Needed: 30,000 a year of the inside wall of a C-shaped chute, over which a posted card tips and turns. Positions are (rearward, up) in mm from the centre O of the chute's outer bend.

- The outer wall keeps at least 58.7 mm from O.
- Side walls 1.2 mm thick stand 62.0 mm apart at the front and 60.6 mm at the back.
- They begin 19.6 mm in front of O. Their notches, open at the front, take tabs 6 mm long from (-18.8, 47.5), falling rearward at 36 degrees, and 13 mm long from (-24.4, -66.9), rising rearward at 43 degrees; of these 13 mm, about the rear 6 mm lies in the walls.
- Two bosses face forward at (30.6, -3), 33.6 mm either side of the middle, with pilots for 2.6 mm screws. The walls are notched 7.2 mm high there.
- The mouth's lower lip ends at (-19.8, 47.2). Cards may come in nose down.
- Cards are stiff, 57 x 87 x 0.4 mm, 1.5 g, and slide by weight alone.

A stiff 87 mm card must bridge the bend without wedging. A 28 mm radius, centred 3 mm behind and 3 mm below O, leaves it at least 97 mm at the tightest place. The arc joins two straights that run to the notches: 36 degrees at the top, steep enough for friction up to tan 36° = 0.73, and 43 degrees below.

The tip is the likeliest place for a jam. I bevel it at 25 degrees, starting 0.7 mm below the mouth's lip, so a card posted nose down climbs over it.

The part is a 1.2 mm plate in injection-moulded ABS with two runners, 0.7 mm high and 32 mm apart. It has 0.15 mm of play to each wall. Wider tabs at the four corners lie in the notches and locate it. Lugs 7 mm high and 1.6 mm thick reach the bosses, with 2.9 mm holes for the screws. It draws from front to rear.

CAD program (CadQuery, mm):

```python
"""Inner guide. It lies between the side walls, held by a tab at each corner and a screwed lug on each side.

X is rearward, Y up and Z across, from the middle. The brief's O is at (27.5, 149.6) here.
"""

import math
import cadquery as cq

THIN_WALL = 1.6
RIB_DRAFT = 0.5
ROOT_R = 0.45
PLAY = 0.1
SIDE = 39.5
FLANGE_T = 1.5
FLANGE_X = 6.2
GUIDE_T = 1.2
INNER_GUIDE = ((30.5, 146.6), 28, 54, -47, 47.3, 63.6)
TIP_LEAD = 25  # the lead-in on the inner guide's tip, from the level
CHUTE_FRONT = FLANGE_X + FLANGE_T + 2 * PLAY  # where its side walls begin
CHUTE_SIDE = 31  # the side walls are 62 apart at their front, and by their draft 60.6 at the back
RUNNER_H, RUNNER_W, RUNNER_GAP = 0.7, 1.6, 32
TOP_TAB, FOOT_TAB, LUG_W, LUG_SCREW, LUG_END = 6, 13, 7, 33.6, 36.8  # of the inner guide
CLEAR_D = 2.9


def polar(radius, angle, centre=(0, 0)):
    a = math.radians(angle)
    return cq.Vector(centre) + cq.Vector(radius * math.cos(a), radius * math.sin(a), 0)


def slope(angle):
    return math.tan(math.radians(angle))


LUG_AT = polar(INNER_GUIDE[1] - 0.4, 0, INNER_GUIDE[0])  # where the inner guide's lugs meet their bosses


def along_chute(guide, rise=0):
    """Start, arc start, arc middle, arc end and end of a guide's line, rise further from its centre."""
    centre, radius, angle_in, angle_out, before, after = guide
    first, middle, last = (polar(radius + rise, a, centre) for a in (angle_in, (angle_in + angle_out) / 2, angle_out))
    return polar(before, angle_in + 90, first), first, middle, last, polar(after, angle_out - 90, last)


def chute_side(x):
    """Half the chute's width over its side walls, at the depth x."""
    return CHUTE_SIDE + GUIDE_T - (x - CHUTE_FRONT) * slope(RIB_DRAFT)


TIP_FOOT = along_chute(INNER_GUIDE, -GUIDE_T)[0]  # where the inner guide's lead-in begins


def guide_plate(guide, back):
    """A guide's plate in side view; back is its thickness, outward from the guide's centre."""
    face, rear = along_chute(guide), along_chute(guide, back)
    return (
        cq.Workplane("XY")
        .polyline([face[1], face[0], rear[0], rear[1]])
        .threePointArc(rear[2], rear[3])
        .polyline([rear[3], rear[4], face[4], face[3]])
        .threePointArc(face[2], face[1])
        .close()
    )


def across_chute(outline, inset):
    """A side view drawn across the chute, inset from the outside of its side walls, whose draft it takes."""
    front, back = chute_side(0) - inset, chute_side(80) - inset
    between_walls = (
        cq.Workplane("XZ")
        .polyline([(0, -front), (80, -back), (80, back), (0, front)])
        .close()
        .extrude(-250)
    )
    return outline.extrude(SIDE, both=True).intersect(between_walls)


def runners(guide):
    """Two narrow ribs on which the card slides."""
    start, first, middle, last, end = along_chute(guide)
    line = cq.Workplane("XY").polyline([start, first]).threePointArc(middle, last).polyline([last, end]).wire()
    section = (
        cq.Sketch()
        .polygon([
            (-RUNNER_W / 2, 0),
            (-RUNNER_W / 4, -RUNNER_H),
            (RUNNER_W / 4, -RUNNER_H),
            (RUNNER_W / 2, 0),
            (0, GUIDE_T / 2),
            (-RUNNER_W / 2, 0),
        ])
        .vertices("<Y")
        .fillet(ROOT_R)
    )
    return (
        cq.Workplane(cq.Plane(start, (0, 0, -1), polar(1, guide[2] + 90)))
        .placeSketch(*(section.moved(cq.Location((x, 0, 0))) for x in (-RUNNER_GAP / 2, RUNNER_GAP / 2)))
        .sweep(line)
    )


def guide_tabs():
    """Each end of the inner guide is wider, and lies in notches of the side walls: its tip, the way inward from there, and its length."""
    line = along_chute(INNER_GUIDE)
    return [(line[0], INNER_GUIDE[2] - 90, TOP_TAB), (line[4], INNER_GUIDE[3] + 90, FOOT_TAB)]


def tab_corners(tip, angle, length):
    """Round a tab in side view: its face from the tip inward, then its back."""
    inward, back = polar(1, angle), polar(1, angle + math.copysign(90, angle))
    return [tip + inward * along + back * deep for along, deep in ((0, 0), (length, 0), (length, GUIDE_T), (0, GUIDE_T))]


guide = across_chute(guide_plate(INNER_GUIDE, -GUIDE_T), GUIDE_T + 1.5 * PLAY)
for tab in guide_tabs():
    guide = guide.union(across_chute(cq.Workplane("XY").polyline(tab_corners(*tab)).close(), PLAY))
guide = guide.union(runners(INNER_GUIDE))

# The tip rises from behind the mouth's lower lip, so that a card posted nose down rides over it
above_tip = cq.Workplane(cq.Plane(TIP_FOOT, (0, 0, 1), polar(1, 90 + TIP_LEAD))).rect(100, 100).extrude(20)
guide = guide.cut(above_tip)

lug_section = (
    cq.Sketch()
    .rect(2 * LUG_END, LUG_W)
    .vertices()
    .fillet(1.5)
    .reset()
    .rect(2 * CHUTE_SIDE - 10, LUG_W, mode="s")
    .push([(-LUG_SCREW, 0), (LUG_SCREW, 0)])
    .circle(CLEAR_D / 2, mode="s")
    .reset()
)
lugs = cq.Workplane(cq.Plane(LUG_AT, (0, 0, 1), (-1, 0, 0))).placeSketch(lug_section).extrude(THIN_WALL)

result = guide.union(lugs)
```
